On a leg exerciser the foot plate can be tilted sideways, then locked by a lever that draws it against an aluminium clamp with 2,500 N. Bare aluminium on aluminium would gall, so something has to lie between the two and hold the setting.

Everything turns about an M6 stud, which is the datum. The clamp's face reaches 21 mm above the stud and 25 mm to each side. Below, a screw head 8.5 mm across sits 33 mm from the stud and stands 5 mm proud of the clamp. It runs in a slot of the 4 mm plate and must not stand out of the plate's far side.

A patient may push sideways with 30 N, 208 mm above the stud, without shifting the plate. Disinfectant gets in. 300 a year.

The push asks for 30 x 208 = 6.2 N m. A ring 40 mm across stays on the clamp's face and keeps more than 8 mm from the screw head. With a 6.4 mm hole for the stud, its mean friction radius is 13.6 mm, so a coefficient of 6,240 / (2,500 x 13.6) = 0.18 is enough.

Cotton phenolic gives more than that against dry aluminium, does not gall, and is not harmed by wet wiping; its grip when wet is to be tested. The pressure is only 2 MPa. Rubber would grip harder, but it would creep and slacken the lever.

The thickness follows from the screw head: 5 mm less the 4 mm plate leaves 1 mm, so the head ends level with the plate. The disc is a plain ring cut from 1 mm sheet, with no tool to pay for. It is glued to the clamp, so that it always slips on the plate's side.

The model, in build123d:

```python
"""Friction disc."""

import math
from build123d import *

def sin(angle):
    return math.sin(math.radians(angle))


def cos(angle):
    return math.cos(math.radians(angle))


FRICTION_D, FRICTION_T = 40, 1


def corner_arc(before, corner, after):
    """Start, middle and end of the arc that rounds a corner, and the angle through which it turns."""
    p, r = Vector(corner[:2]), corner[2]
    a, b = (p - Vector(before[:2])).normalized(), (Vector(after[:2]) - p).normalized()
    turn = math.degrees(math.atan2(a.cross(b).Z, a.dot(b)))
    if not r:
        return p, p, p, turn
    reach = r * abs(sin(turn / 2)) / cos(turn / 2)
    return p - a * reach, p + (b - a).normalized() * r * (1 / cos(turn / 2) - 1), p + b * reach, turn


def rounded(corners):
    """A sketch through corners (u, v, radius)."""
    if sum(a[0] * b[1] - a[1] * b[0] for a, b in zip(corners, [*corners[1:], corners[0]])) < 0:
        corners = corners[::-1]
    arcs = [corner_arc(corners[k - 1], corner, corners[(k + 1) % len(corners)]) for k, corner in enumerate(corners)]
    with BuildSketch() as shape:
        with BuildLine():
            for (start, middle, end, _), following in zip(arcs, [*arcs[1:], arcs[0]]):
                if (end - start).length > 1e-6:
                    ThreePointArc(start, middle, end)
                if (following[0] - end).length > 1e-6:
                    Line(end, following[0])
        make_face()
    return shape.sketch


def turned(corners):
    """A round piece about Z through corners (radius, z)."""
    with BuildPart() as piece:
        revolve(Plane.XZ * rounded([(*c, 0)[:3] for c in corners]), Axis.Z)
    return piece.part


outer = FRICTION_D
bore = 6.4
length = FRICTION_T

result = turned([(bore / 2, 0), (outer / 2, 0), (outer / 2, length), (bore / 2, length)])
```
